The battery of a quadcopter rides on this plate, on a mat of 25 x 63 mm at the craft's centre, tied by a 20 mm strap that passes underneath. Six M3 screws, and two more at the tail that also hold a GPS tray, fix it to posts at (±15.8, -69.8), (±10.2, ±35.7) and (±9.5, 89.5) mm from the centre, y being rearward; at full thrust the pack presses down with 25 N. At the nose a camera 20 mm wide pivots at y = -62.5, 5 mm under the plate, and its front swings up past the plate when tilted 35 degrees, and near y = 63 the battery leads come up, with a soldered plug of 15.8 x 8.2 mm that must pass back through when the plate is lifted off; the yearly need is 200.

The posts form four pairs along the body, so one flat plate from nose to tail joins them all. I rout it from phenolic laminate, 2 mm thick.

The pack's load hangs between the middle posts, 71.4 mm apart. Taken as a point load, 25 x 71.4 / 4 = 446 N mm on a section 26 mm wide gives 26 MPa. At 7 GPa the plate sags 1.6 mm at most, and about 1 mm in fact, since the mat spreads the load.

Between those posts the plate narrows to 26 mm, just wider than the mat, which gives the strap a seat between two shoulders. The nose is forked: an opening between two prongs lets the camera swing up. At the tail a window 18 mm long and at least 10 mm wide passes the leads, and also the finished plug, so the plate comes off without unsoldering. Two slots and a 9.5 mm hole are cut as well.

The model, in FreeCAD:

```python
"""Top plate."""

import math
import FreeCAD as App
import Part
from FreeCAD import Vector

TOP_T = 2
NOSE_POST, MID_POST, TAIL_POST = (15.8, -69.8), (10.2, 35.7), (9.5, 89.5)
M3_CLEAR = 3.2
TOP_OUTLINE = [(6, -62, 2), (10.4, -66, 2), (12.6, -74.5, 2), (15.4, -77.5, 2), (19.8, -72.5, 4), (20.8, -65, 4), (15.2, -58, 3), (15.2, -40, 2), (16.5, -37.5, 2),
               (15.8, -30, 2), (13, -27, 2), (13, 28, 2), (15.5, 31, 2), (16.4, 39.5, 2), (11.8, 46, 3), (10, 69, 3), (15.4, 78, 2), (13.6, 94, 4)]
DECK_SLOT_X, DECK_SLOT_Y, DECK_SLOT = 5.1, -47, (3.2, 15, 1.3)
DECK_HOLE_Y, DECK_HOLE_D = 46.5, 9.5
LEAD_WINDOW = [(5.8, 54, 2.5), (5, 72, 2.5)]


def both_sides(*places):
    return [(side * x, y) for x, y in places for side in (1, -1)]


def four_corners(place):
    """Front left, front right, rear left, rear right."""
    return both_sides((place[0], -place[1]), place)


def outline(corners, about=None):
    """A face through corners (x, y, radius); with about, they are one half of it, mirrored about that axis."""
    corners = list(corners)
    if about:
        corners += [(-x, y, r) if about == "y" else (x, -y, r) for x, y, r in reversed(corners)]
    points = [Vector(x, y, 0) for x, y, r in corners]
    arcs = []
    for i, (x, y, radius) in enumerate(corners):
        p = points[i]
        back = (points[i - 1] - p).normalize()
        ahead = (points[(i + 1) % len(points)] - p).normalize()
        half = back.getAngle(ahead) / 2
        setback = radius / math.tan(half)
        middle = (back + ahead).normalize() * (radius / math.sin(half) - radius)
        arcs.append((p + back * setback, p + middle, p + ahead * setback))
    edges = []
    for arc, following in zip(arcs, arcs[1:] + arcs[:1]):
        edges.append(Part.Arc(*arc).toShape())
        edges.append(Part.LineSegment(arc[2], following[0]).toShape())
    return Part.Face(Part.Wire(edges))


def hole(x, y, diameter):
    return Part.makeCylinder(diameter / 2, TOP_T, Vector(x, y, 0))


up = Vector(0, 0, TOP_T)
plate = outline(TOP_OUTLINE, "y").extrude(up)

cutouts = [outline(LEAD_WINDOW, "y").extrude(up)]
width, length, radius = DECK_SLOT
for x, y in both_sides((DECK_SLOT_X, DECK_SLOT_Y)):
    slot = outline([(x - width / 2, y - length / 2, radius), (x + width / 2, y - length / 2, radius),
                    (x + width / 2, y + length / 2, radius), (x - width / 2, y + length / 2, radius)])
    cutouts.append(slot.extrude(up))
cutouts.append(hole(0, DECK_HOLE_Y, DECK_HOLE_D))
for x, y in both_sides(NOSE_POST, TAIL_POST) + four_corners(MID_POST):
    cutouts.append(hole(x, y, M3_CLEAR))

result = plate.cut(cutouts)
Part.show(result)
```
